- We need a stiffener between the foot plate and the wall of a robot column, on the side toward which the boom pulls. Two stand side by side, 300 mm apart.
- Datum: the corner where wall and foot plate meet at 90°. A weld seam runs along this corner.
- The foot plate reaches 340 mm out from the wall. Leave room at its edge for a weld.
- Inside the column, a diaphragm backs the wall at 848 mm height.
- Foot bolts M20, with 30 mm heads, stand 72 mm to the outer side of each stiffener's middle plane and are tightened from above.
- Load: the deck pushes up with about 9 kN per stiffener, 300 mm out from the wall.
- Painted indoor steelwork, 120 a year.

The rib is a flat plate of S235, 19.05 mm thick, laser cut and welded in.

Its height is 848 mm, so that its upper end pushes on the diaphragm and not on an unsupported wall. Its foot is 330 mm long, which leaves 10 mm of foot plate for the end weld.

From a 40 mm high toe the edge rises in a straight line to a top 90 mm wide. Metal is thus deepest at the wall, where the bending is greatest: 9,000 × 300 / (19.05 × 848² / 6) = 1.2 MPa. Strength is no issue; the rib is there to keep the foot plate from flexing.

The inner corner is cut off by 10 × 10 mm, so the rib passes over the seam between wall and foot. Half its thickness is 9.5 mm and a bolt head's radius 15 mm, so 47 mm stay free for the socket.

The part in build123d (millimetres):

```python
"""Column rib."""

import functools
from build123d import *

HERE = Location()
P19 = 19.05


def span(size, middle=0):
    return middle - size / 2, middle + size / 2


def outline(points, radius=0):
    """A polygon; a point may carry a corner radius of its own."""
    with BuildSketch() as sketch:
        turn = sum(a[0] * b[1] - a[1] * b[0] for a, b in zip(points, [*points[1:], points[0]]))
        Polygon(*[p[:2] for p in points[:: 1 if turn > 0 else -1]], align=None)
        for p in points:
            if r := p[2] if len(p) > 2 else radius:
                fillet(sketch.vertices().sort_by_distance((*p[:2], 0))[0], r)
    return sketch.sketch


def prism(sketch, at, start, end, mode=Mode.ADD):
    extrude(at * Pos(0, 0, start) * sketch, end - start, dir=Plane(at).z_dir, mode=mode)


COLUMN_FOOT_X = (-530, 290)
COLUMN_W = 380
RIB_H = 848
RIB_TOP = 90


def gusset(long, high, t, tip=12, top=12):
    with BuildPart() as p:
        prism(outline([(10, 0), (long, 0), (long, tip), (top, high), (0, high), (0, 10)]), HERE, *span(t))
    return p.part


@functools.cache
def make_column_rib():
    return gusset(-COLUMN_FOOT_X[0] - COLUMN_W / 2 - 10, RIB_H, P19, 40, RIB_TOP)


result = make_column_rib()
```
